Inside a robot's wrist, a motor board must lose its heat to the housing, and a brake solenoid needs a mount. One piece serves both. Places are given from the joint's axis, with 0° toward the side port.
- It rests on three housing posts with M3 threads on Ø60, at 60°, 180° and 300°.
- The housing's wall is at Ø71.
- The brake's arms turn 2.5 mm below, and its Ø24 middle reaches up into the middle of the piece; the board lies 5 mm or more above.
- An encoder disc, Ø28, sits on the motor's shaft 2.35 mm above the piece, and must pass through the middle when the piece is taken off.
- Solenoid: M8 × 1 nose, 3 mm long, 28.5 mm out at 120°, pushing 2 N.
- Motor leads: bushing for a Ø5.5 hole, 30 mm out at 240°.
- Heat comes through a soft pad, 10 × 26 mm, centred 21 mm out at 180°.
- The port's leads need a way past, beyond 26 mm at 0°.
- 15,000 a year.

A flat aluminium disc spreads heat from the pad to three posts, so it is stamped from 5052 sheet, with its middle hole. The five small holes lie nearer to the edge than the sheet is thick, down to 1.25 mm at the motor leads, and punching them would bulge the rim. They are drilled after stamping, and the solenoid's hole is then tapped.

It is 3 mm thick. That takes the whole nose of the solenoid, three turns of its M8 × 1 thread, and gives the heat a thick path.

The outside is Ø68, which leaves 1.5 mm to the housing's wall. A straight cut 26 mm from the axis frees a gap for the port's leads. The middle hole is Ø30, so the plate can be lifted off over the Ø28 encoder disc, with 1 mm to spare all round.

Post holes are Ø3.4. The solenoid's hole lies 1.5 mm from the edge, which its small push allows. All holes keep clear of the pad, so it has a full flat face to stick to.

The model, in build123d:

```python
"""Small heat sink plate."""

import math
from types import SimpleNamespace
from build123d import *

PITCH = {3: 0.5, 4: 0.7, 5: 0.8, 6: 1, 8: 1.25}
CLEARANCE = {3: 3.4, 4: 4.5, 6: 6.6}
RING_WALL, SLIDE_RING = 1.5, 1
LARGE_SEAM = SimpleNamespace(name="Large", r=58, band=11, seat=3, pilot_r=55, pilot=3, rim=3, circle=49, screw=4, shank=13.2, washer=(8, 0.8), slot=4.5, twist=10)
MEDIUM_SEAM = SimpleNamespace(name="Medium", r=49, band=11, pilot_r=46, pilot=3, rim=3, circle=40.5, screw=4, shank=13.2, washer=(8, 0.8), slot=4.5, twist=12)
SMALL_SEAM = SimpleNamespace(name="Small", r=38, band=7, seat=2, pilot_r=35.5, pilot=2.5, rim=1.2, circle=31, screw=3, shank=9.5, washer=(6.4, 0.5), slot=3.2, twist=13)
for seam in (LARGE_SEAM, MEDIUM_SEAM, SMALL_SEAM):
    seam.port_r = seam.r - 0.5
    seam.ring = seam.band - SLIDE_RING
    seam.seat_r = seam.r - RING_WALL
    seam.keyhole = seam.washer[0] + 0.4
    seam.neck_r = seam.circle - seam.keyhole / 2 - 0.3
    seam.thread = round(seam.shank - seam.pilot - seam.rim + 2.5 * PITCH[seam.screw], 1)
STAR_T = 1.5
SHIM_T = 1
LINING_T = 0.5
SHAFT_FLAT = 0.7
BRAKE_WAVE = 1.2
BEARING_WAVE = 1
PIN_LENGTH = 16
PIN_HEAD = 2.2
PIN_GAP = 0.7
SOLENOID_NOSE = 8
PLATE_T = 3
BOARD_GAP = 5
BOARD_T = 1.6
GUIDE_GAP = 10
SHAFT_GAP = 1.8
MAGNET_GAP = 1.4
MAGNET_T = 2
MAGNET_HUB = 4
DISC_GAP = 1.65
REAR_WALL = 3  # between motor and brake
AXLE_STEP = 0.5
MAGNET_SHIM = 0.8  # picked for each joint from 0.1 to 1.5 in steps of 0.1, which sets the reader's gap to 0.5 within 0.05
RIM_SLANT = 20


def joint_size(**sizes):
    """One size of joint. Its axis is z, from the output seam toward the cap; its port looks along x."""
    j = SimpleNamespace(**sizes)
    j.name, j.r = j.seam.name, j.seam.r
    j.shaft_r, j.bearing_r, j.bearing_w = j.bearing[0] / 2, j.bearing[1] / 2, j.bearing[2]
    j.nose = j.seam.band - j.seam.seat  # leaves 4.2 or 3.3 mm above the washers for the spanner
    j.front_bearing = j.pad - 0.5 - j.bearing_w
    j.ring_top = j.pad + j.ring_w
    j.shoulder = j.pad + j.gear_length
    j.race_top = j.shoulder - j.brim
    j.race_low = j.race_top - j.race_w
    j.gear_angles = [j.gear_start + 30 * k for k in range(12)]
    j.gear_thread = j.gear_screw - j.brim - j.race_w + 2.5 * PITCH[j.seam.screw]
    j.stack_low = j.shoulder + 3 + j.winding
    j.stack_top = j.stack_low + j.stack
    j.wall_low = j.stack_top + j.winding + 1.5
    j.wall_top = j.wall_low + REAR_WALL
    j.seat_top = j.rear_bearing - 2
    j.boss_low = max(j.rear_bearing - 1, j.stack_top)  # the rear bearing's boss keeps clear of the bar that bores the stator's seat
    j.lip_low = j.rear_bearing + j.bearing_w + BEARING_WAVE
    j.clip_low = j.lip_low + 3.5
    j.star = j.clip_low + j.clip[0] + SHIM_T + LINING_T
    j.linings = (j.star - LINING_T, j.star + STAR_T)
    j.friction_washers = (j.linings[0] - SHIM_T, j.linings[1] + LINING_T)
    j.shim = j.friction_washers[1] + SHIM_T + BRAKE_WAVE
    j.clip_high = j.shim + SHIM_T
    j.flat, j.flat_low = j.shaft_r - SHAFT_FLAT, j.clip_low + j.clip[0] / 2
    j.pin_foot = j.star - PIN_GAP - PIN_HEAD - PIN_LENGTH
    j.pin_boss = round(j.pin_foot + PIN_LENGTH - 1.3, 1)
    j.plate = j.star + STAR_T + 2.5
    j.board = j.plate + PLATE_T + BOARD_GAP
    j.shaft_top, j.disc = j.board - SHAFT_GAP, j.board - DISC_GAP
    j.magnet = j.board + BOARD_T + MAGNET_GAP
    j.axle_shoulder = j.magnet - MAGNET_SHIM
    j.axle_low, j.axle_top = -j.seam.pilot - 3, j.magnet + MAGNET_T + MAGNET_HUB
    j.axle_seat_r, j.magnet_seat_r, j.axle_flat = j.axle_r + AXLE_STEP, j.axle_r - AXLE_STEP, j.axle_r - 2 * AXLE_STEP
    j.guide = j.board + BOARD_T + GUIDE_GAP
    j.rim_plane = Plane(Pos(0, 0, j.centre + j.rim) * Rot(0, -RIM_SLANT, 0))
    return j


SMALL = joint_size(
    seam=SMALL_SEAM, centre=52.5, port=47.2, rim=27.5, shell=2.2, wall=3, blend=(4, 8), window=19,
    cap_top=55, cap_tilt=0, cap_edge=9, cap_wall=2, cap_taper=2,
    post_circle=30, posts={60: 8, 180: 8, 300: 8},
    pad=6, gear_r=35, gear_length=23.5, brim=2.4, race_w=14.1, gear_circle=32, gear_start=0, gear_screw=25,  # gear size 14
    ring_r=25, ring_w=6, teeth_r=17.8, ring_circle=22, ring_screws=8, ring_screw=20, roller=4, rollers=36, o_rings=(37, 55, 1),
    stator_r=25, stack=14, winding=4, stator_rim=1.6, gap_r=17.5, rotor_bore=26, rotor_seat=26, carrier_press=0.035,
    bearing=(17, 26, 5, 19.9), bearing_name="6803", wave_bore=19, seal=(22, 28, 4), rear_bearing=54.5, shaft_bore=13, axle_r=6, axle_bore=8,
    clip=(1, 16.2, 2.3, 3.8), shim_r=12, pin_circle=28.5, pin_angle=120, lead_angle=240, disc_r=14, magnet_r=14.25, reader_r=11.25,
    star_points=6, star_flank=[(8, 7.2), (23.7, 1.8), (26.6, 0)], star_root=3, star_window=((15, 2.8), (18.5, 1.4)),
    brake_spring=(0.2, 2.85, 30), bearing_spring=(0.4, 1.65, 70),
    lead_circle=30, bushing_d=5.5, bushing_bore=3.6, grip=6, grip_bore=2.2,
    board_r=34, board_flat=26, pad_size=(10, 26), pad_x=-21, plugs=[(19.5, -4), (1, -21), (20.5, 5.5), (0, 20), (-12, -17.5), (-23.5, 16.8)])


def polar(r, angle):
    return r * math.cos(math.radians(angle)), r * math.sin(math.radians(angle))


def deck(j, hole_r):
    """The outline that plate and board share, with a flat for the port's leads."""
    with BuildSketch() as outline:
        Circle(j.board_r)
        with Locations((j.board_flat + j.r, 0)):
            Rectangle(2 * j.r, 2 * j.r, mode=Mode.SUBTRACT)
        Circle(hole_r, mode=Mode.SUBTRACT)
    return outline.sketch


j = SMALL

with BuildPart() as piece:
    extrude(deck(j, j.disc_r + 1), amount=PLATE_T)
    with Locations([polar(j.post_circle, a) for a in j.posts]):
        Hole(CLEARANCE[3] / 2)
    with Locations(polar(j.pin_circle, j.pin_angle)):
        Hole(SOLENOID_NOSE / 2)
    with Locations(polar(j.lead_circle, j.lead_angle)):
        Hole(j.bushing_d / 2)

result = piece.part
```
